Four identical posts hold the two plates of a gripper apart. The upper plate is 6 mm thick, the lower 5 mm, and their facing sides must be 61 mm apart. Each plate has 5.5 mm clearance holes at 42 and 45 mm from its centre lines, one for each post. Between the plates stands a cylinder 48 mm in diameter, with hoses that technicians need to reach, so the sides should stay open.

The gripper weighs about 2 kg. The hard case is a person pushing the lower plate sideways with 150 N, shared by the four posts. The plates come apart for service. The posts are visible, in a dry room with some splashed drink. Twelve a year.

An open cage with removable plates suggests plain round bars, screwed from outside. Bright free-cutting steel comes at finished diameter, so each post only needs facing to 61 mm and tapping.

A sideways push of 150 N gives each post 37.5 N. Held square at both ends, it bends by 37.5 N x 30.5 mm = 1.1 N m. At 8 mm diameter with an M5 thread inside, the section modulus is about 43 mm³ and the stress 27 MPa. The 8 mm also leaves a ring of bearing face round the plates' 5.5 mm holes, and 1.5 mm of wall round the thread.

Each end is tapped M5, 10 mm deep, with the drill going 3 mm further. A 12 mm screw enters by 6 or 7 mm, depending on the plate, and never bottoms. Both rims have a 0.4 mm chamfer. The posts are blackened, which keeps their length true where paint would not.

The part in build123d (millimetres):

```python
"""Post."""

from typing import NamedTuple
from build123d import *

LEAD = 0.4
POST_D = 8
POST_L = 61
COARSE = {3: 0.5, 4: 0.7, 5: 0.8, 6: 1, 8: 1.25}
DOWN = (0, 0, -1)


def section(*points, ball=0):
    """Half section about Z through (diameter, z) or (diameter, z, chamfer); ball rounds the lower end about the origin."""
    spots, path = [Vector(p[0] / 2, p[1]) for p in points], []
    for k, (p, here) in enumerate(zip(points, spots)):
        path += [here + (other - here).normalized() * p[2] for other in (spots[k - 1], spots[(k + 1) % len(spots)])] if len(p) > 2 else [here]
    with BuildSketch(Plane.XZ) as sketch:
        with BuildLine():
            if ball:
                Polyline((ball, 0), *path, (0, -ball))
                CenterArc((0, 0), ball, -90, 90)
            else:
                Polyline(*path, close=True)
        make_face()
    return sketch.sketch


class Bore(NamedTuple):
    """A hole from its mouth: kind is drill, ream or tap; a blind one is drilled to `drilled` and ends in the drill's point."""

    kind: str
    at: tuple
    along: tuple
    d: float
    depth: float
    drilled: float = 0
    pitch: float = 0
    sink: float = 0

    @property
    def core(self):
        return round(self.d - {"drill": 0, "ream": 0.2 if self.d < 13 else 0.5, "tap": self.pitch - 0.01}[self.kind], 1)


def tap(at, d, depth, along=DOWN, drilled=0, pitch=0):
    return Bore("tap", at, along, d, depth, drilled, pitch or COARSE[d])


def cut_bores(bores):
    for b in bores:
        mouth = [(b.sink, 0), (b.d, (b.sink - b.d) / 2)] if b.sink else [(b.d, 0)]
        pilot = [(b.core, b.depth), (b.core, b.drilled)] if b.drilled > b.depth else []
        point = b.drilled + 0.3 * b.core if b.drilled else b.depth
        revolve(Plane(b.at, z_dir=b.along) * section((0, 0), *mouth, (b.d, b.depth), *pilot, (0, point)), Axis(b.at, b.along), mode=Mode.SUBTRACT)


def turned(*points, bores=(), ball=0):
    with BuildPart() as part:
        revolve(section(*points, ball=ball), Axis.Z)
        cut_bores(bores)
    return part.part


def end_taps(length, d, depth):
    return [tap((0, 0, side * length / 2), d, depth, (0, 0, -side), depth + 3) for side in (1, -1)]


POST_BORES = end_taps(POST_L, 5, 10)
diameter = POST_D
length = POST_L
bores = POST_BORES

result = turned((0, -length / 2), (diameter, -length / 2, LEAD), (diameter, length / 2, LEAD), (0, length / 2), bores=bores)
```
